- Keeps a ball bearing in its bore in a robot's wrist, against 300 N of gear thrust along the shaft, outward.
- Datum: the shaft's axis and the flat floor round the bore, machined 58 mm across.
- Bearing: 35 mm outside, flush with the floor. Its outer ring's face starts at 30 mm diameter; nothing may touch inside that.
- A gear hub turns in the middle: 26 mm across up to 4 mm above the floor, 32 mm from there. Teeth 58 mm across start 18 mm up.
- On one side a reducer flange, 180 mm across, stands 10 mm proud of the floor. Its centre is 113 mm from the shaft.
- Elsewhere the housing wall is 32 mm from the shaft's axis.
- Runs in gear oil.
- 1,000 a year.

The part only has to overlap the bearing's outer ring and stay out of the way of everything that turns. A flat ring does that, laser cut from 2 mm mild steel, deburred and blackened; oil protects it afterwards.

The bore is 31 mm. It covers 2 mm of the outer ring all round and clears the 26 mm hub by 2.5 mm. At 2 mm thick, the plate also leaves 2 mm under the wider part of the hub.

The outside is 56 mm, inside the machined floor. Toward the reducer, its flange comes to 113 - 90 = 23 mm from the shaft, so a full ring of 28 mm radius would hit it. A flat at 21 mm leaves 2 mm.

Three M4 screws on a 46 mm circle share the 300 N, 100 N each. They are turned so that none falls at the flat. Their heads rise to 6 mm above the floor, well under the teeth, and pass the 32 mm hub with 3.5 mm to spare.

CAD program (FreeCAD, mm):

```python
"""Bearing retainer."""

import math
import FreeCAD as App
import Part
from FreeCAD import Vector

CLEARANCE = {3: 3.4, 4: 4.5, 5: 5.5, 6: 6.6, 8: 9, 10: 11, 12: 13.5, 16: 17.5, 24: 26}
RETAINER_BORE, RETAINER_OUTSIDE, RETAINER_WIDTH = 31, 56, 2
BOLT_SIZE, BOLT_CIRCLE, BOLT_COUNT, BOLT_START = 4, 46, 3, 60
RETAINER_FLAT = 21  # the flat clears the reducer's flange

retainer = Part.makeCylinder(RETAINER_OUTSIDE / 2, RETAINER_WIDTH)
retainer = retainer.cut(Part.makeCylinder(RETAINER_BORE / 2, RETAINER_WIDTH))
retainer = retainer.cut(
    Part.makeBox(
        RETAINER_OUTSIDE,
        RETAINER_OUTSIDE,
        RETAINER_WIDTH,
        Vector(RETAINER_FLAT, -RETAINER_OUTSIDE / 2, 0),
    )
)
for i in range(BOLT_COUNT):
    angle = math.radians(BOLT_START + i * 360 / BOLT_COUNT)
    position = Vector(BOLT_CIRCLE / 2 * math.cos(angle), BOLT_CIRCLE / 2 * math.sin(angle), 0)
    retainer = retainer.cut(Part.makeCylinder(CLEARANCE[BOLT_SIZE] / 2, RETAINER_WIDTH, position))

result = retainer
Part.show(result)
```
